- A sprung drive wheel's carriage slides on two upright shafts under a vehicle. The part joins the shafts' lower ends and stops the carriage at its lowest point.
- Datum: midway between the shafts, at the level of their lower ends, 52 mm over the floor.
- Shafts: 16 mm across, 140 mm apart along the vehicle, each with an M8 thread 16 mm deep in its end. Their upper ends are held parallel in a milled head.
- Carriage: a bush with a 34 mm flange round each shaft lands on the part, with about 480 N for both.
- Drive force: up to 370 N, level, along the line from shaft to shaft.
- Room: the tyre's side is 30 mm from the shafts' plane. Everything must stay 30 mm clear of the floor.
- Dirt and damp from the tyre.
- 200 a year.

A flat bar is enough, because the landing load arrives right at the shafts. Each M8 screw takes about 240 N in tension and the bar hardly bends.

It is S235, 172 x 32 x 8 mm. The 32 mm width supports nearly the whole 34 mm bush flange and leaves 14 mm to the tyre. The 8 mm thickness and an 8 mm screw head together hang 16 mm below the shafts, so 36 mm stays clear of the floor.

The holes are 9 mm for M8 screws. The head above already sets the shafts' distance, and the play lets the bar be tightened without pulling them together or apart. Once clamped, it makes both shafts share the drive force.

Laser cutting gives outline and holes in one step. Tumbling takes off the burrs, and zinc plating protects against what the tyre throws up.

The model, in FreeCAD:

```python
"""Tie bar. Z = 0 is its underside; the shafts' lower ends, the brief's datum, stand on its top at Z = 8."""

import FreeCAD as App
import Part
from FreeCAD import Vector

CLEAR = {3: 3.4, 4: 4.5, 5: 5.5, 6: 6.6, 8: 9, 10: 11}

GUIDE_Y = 70
GUIDES = [(0, GUIDE_Y), (0, -GUIDE_Y)]
TIE_BAR_T = 8
width, length = 32, 2 * GUIDE_Y + 32
radius = 6

part = Part.makeBox(width, length, TIE_BAR_T, Vector(-width / 2, -length / 2, 0))
corners = [e for e in part.Edges if e.BoundBox.ZLength > TIE_BAR_T / 2]
part = part.makeFillet(radius, corners)

holes = [Part.makeCylinder(CLEAR[8] / 2, TIE_BAR_T + 2, Vector(x, y, -1)) for x, y in GUIDES]
result = part.cut(holes)
Part.show(result)
```
